A palm-sized flying toy spins inside a light cage. This is the bottom half, which guards the propeller and closes the rim. All heights are from the toy's underside.

- The upper half meets it at 17 mm, with a locating lip of radius 38.95 and four tabs, 5.6 mm wide, reaching down to 14.9 at 71° and every 90° on.
- Four 1.2 × 5 mm tapping screws come from above on radius 38, at 26° and every 90° on, with their heads seated at 18.2.
- The propeller sweeps 68 mm across. At full speed its tips dip to about 9.5 mm high.
- A finger cap, 29.5 mm across and 2.5 high at its edge, stands still in the middle; this part must pass over it at assembly.
- A 10 mm ball must not get in, yet air must get out.
- A catching hand pushes the rim inward with 20 N.
- Outside: metallic red, 80 mm or so across.
- Yearly need: 200,000.

Air and fingers set the pattern: as open as possible, with no gap that passes 10 mm. Two rings, 1.1 mm thick at radii 22 and 30.6, and sixteen 1 mm ribs leave at most 7.7 mm between the rings. The inner ring's opening is 43 mm, so the 29.5 mm finger cap passes through. The ribs curve up to the rim and stay under the dipping tips.

It is moulded in ABS, which takes the coat. The band is upright above and drawn in below, with eight pairs of slots, 1.2 mm high, between. The slots need no slides in the mould: the sill ends at radius 38.85, just inside the band over it at 39, so the mould halves pass each other there.

The band's bore takes the lip with 0.1 mm of play, and four pockets take the tabs with 0.15 a side. Screw pilots are 0.96 mm, in bosses that show outside as beads.

CAD program (build123d, mm):

```python
"""Lower cage."""

from functools import cache
from math import radians, tan
from build123d import *

RIM_R = 40
FOOT = (Align.CENTER, Align.CENTER, Align.MIN)
HEAD = (Align.CENTER, Align.CENTER, Align.MAX)
SEAM_Z = 17
RIM_BOTTOM = 8.7
BAND_IN_R = 39.05
SLOT_Z = (13.3, 14.5)
SLOT_ANGLE, SLOT_POST_ANGLE = 14, 1.6
SLOT_SILL_R, SLOT_HEAD_R = 38.85, 39  # the sill ends inside the band over it, so that the mould's halves pass in the slots
TAB_W, TAB_Z, TAB_PLAY = 5.6, (14.9, 17.8), 0.15
RIM_SCREW_R = 38
RIM_BOSS_D = 2.7
BEAD_R, BEAD_Z = 2.2, 9.8  # each screw's boss shows as a bead down the outside of the band
LOWER_RING_D = 1.1
RIB_D = 1
RIBS = 16
LOWER_RINGS = [(22, 4), (30.6, 6)]
RIB_END = (37.2, 9.4)
VANES = 8
VANE_AT = 26
RIM_FIXINGS = VANES // 2  # screws, and as many tabs between them
PILOT_D = 0.96
PILOT_DEPTH = 4.6


def lean(height, angle=1):
    """What a draft of that angle takes off over a height."""
    return height * tan(radians(angle))


def turned(*profile):
    """A body of revolution about the centre line from its (r, z) corners."""
    with BuildPart() as body:
        with BuildSketch(Plane.XZ):
            Polygon(*profile, align=None)
        revolve(axis=Axis.Z)
    return body.part


def sector(r0, r1, a0, a1):
    """A piece of a flat ring between two radii and two angles."""
    with BuildSketch() as face:
        with BuildLine():
            inner, outer = CenterArc((0, 0), r0, a0, a1 - a0), CenterArc((0, 0), r1, a0, a1 - a0)
            Line(inner @ 0, outer @ 0)
            Line(inner @ 1, outer @ 1)
        make_face()
    return face.sketch


def pilot():
    """The cored hole for a tapping screw, down from z = 0: lead-in, grip, and room for the point."""
    r = PILOT_D / 2
    return turned((0, 0), (r + 0.17, 0), (r + 0.02, -0.2), (r - 0.02, 1.2 - PILOT_DEPTH), (0.25, -PILOT_DEPTH), (0, -PILOT_DEPTH))


@cache
def lower_rim():
    """The band: upright above the slots, drawn in below them."""
    (low, high), end_z = SLOT_Z, RIB_END[1]
    with BuildPart() as rim:
        with BuildSketch(Plane.XZ):
            with BuildLine():
                Polyline((SLOT_SILL_R - 0.95, low), (SLOT_HEAD_R - 0.2, high - 0.1), (SLOT_HEAD_R, high), (BAND_IN_R, SEAM_Z), (RIM_R - 0.3, SEAM_Z),
                         (RIM_R - 0.03, SEAM_Z - 0.3), (RIM_R, high + 0.1), (RIM_R - 0.15, high - 0.5), (SLOT_SILL_R, low))
                RadiusArc((SLOT_SILL_R, low), (37.6, RIM_BOTTOM + 0.3), 10)
                ThreePointArc((37.6, RIM_BOTTOM + 0.3), (37.1, RIM_BOTTOM), (36.6, end_z))
                RadiusArc((36.6, end_z), (SLOT_SILL_R - 0.95, low), -9)
            make_face()
        revolve(axis=Axis.Z)
    return rim.part


@cache
def make_lower_cage():
    rim, (low, high), pitch = lower_rim(), SLOT_Z, 360 / VANES
    slot = sector(RIM_R - 3, RIM_R + 1, SLOT_POST_ANGLE / 2, SLOT_POST_ANGLE / 2 + SLOT_ANGLE)
    foot = RIB_END[1] + 0.1
    boss_room = turned((30, foot), (37.4, foot), (38.4, 11.6), (RIM_R - 0.3, high - 0.6), (RIM_R - 0.3, SEAM_Z), (30, SEAM_Z))
    bead = turned((0, BEAD_Z), (0.1, BEAD_Z), (BEAD_R, high + 0.1), (BEAD_R - 0.05, SEAM_Z - 0.35), (BEAD_R - 0.4, SEAM_Z), (0, SEAM_Z))
    outside = turned((RIB_END[0], RIB_END[1]), (RIM_R + 1, RIB_END[1]), (RIM_R + 1, SEAM_Z), (RIM_R - 0.6, SEAM_Z), (RIM_R - 0.6, high), (SLOT_SILL_R - 0.4, low - 0.6))
    with BuildPart() as boss:
        with Locations((RIM_SCREW_R, 0, SEAM_Z)):
            Cone(RIM_BOSS_D / 2 + lean(8, 0.6), RIM_BOSS_D / 2, 8, align=HEAD)
        add(boss_room, mode=Mode.INTERSECT)
        add(Pos(RIM_SCREW_R, 0) * bead & Rot(Z=180) * outside)
    with BuildPart() as rib:
        with BuildLine(Plane.XZ) as path:
            ThreePointArc(*LOWER_RINGS, RIB_END)
        with BuildSketch(Plane(path.line @ 0, x_dir=(0, 1, 0), z_dir=path.line % 0)):
            Circle(RIB_D / 2)
        sweep()
    with BuildPart() as cage:
        add(rim)
        with BuildSketch(Plane.XY.offset(low)):
            for start in (0, -SLOT_ANGLE - SLOT_POST_ANGLE):
                with PolarLocations(0, VANES, VANE_AT + pitch / 2 + start):
                    add(slot)
        extrude(amount=high - low, mode=Mode.SUBTRACT)
        for r, z in LOWER_RINGS:
            with Locations((0, 0, z)):
                Torus(r, LOWER_RING_D / 2, rotation=(0, 0, VANE_AT + 180 / RIBS))
        with PolarLocations(0, RIBS, VANE_AT):
            add(rib.part)
        with Locations((0, 0, TAB_Z[0] - TAB_PLAY)), PolarLocations(RIM_R, RIM_FIXINGS, VANE_AT + pitch):
            Box(4, TAB_W + 2 * TAB_PLAY, 3, align=FOOT, mode=Mode.SUBTRACT)
        with PolarLocations(0, RIM_FIXINGS, VANE_AT):
            add(boss.part)
        with Locations((0, 0, SEAM_Z)), PolarLocations(RIM_SCREW_R, RIM_FIXINGS, VANE_AT):
            add(pilot(), mode=Mode.SUBTRACT)
    return cage.part


result = make_lower_cage()
```
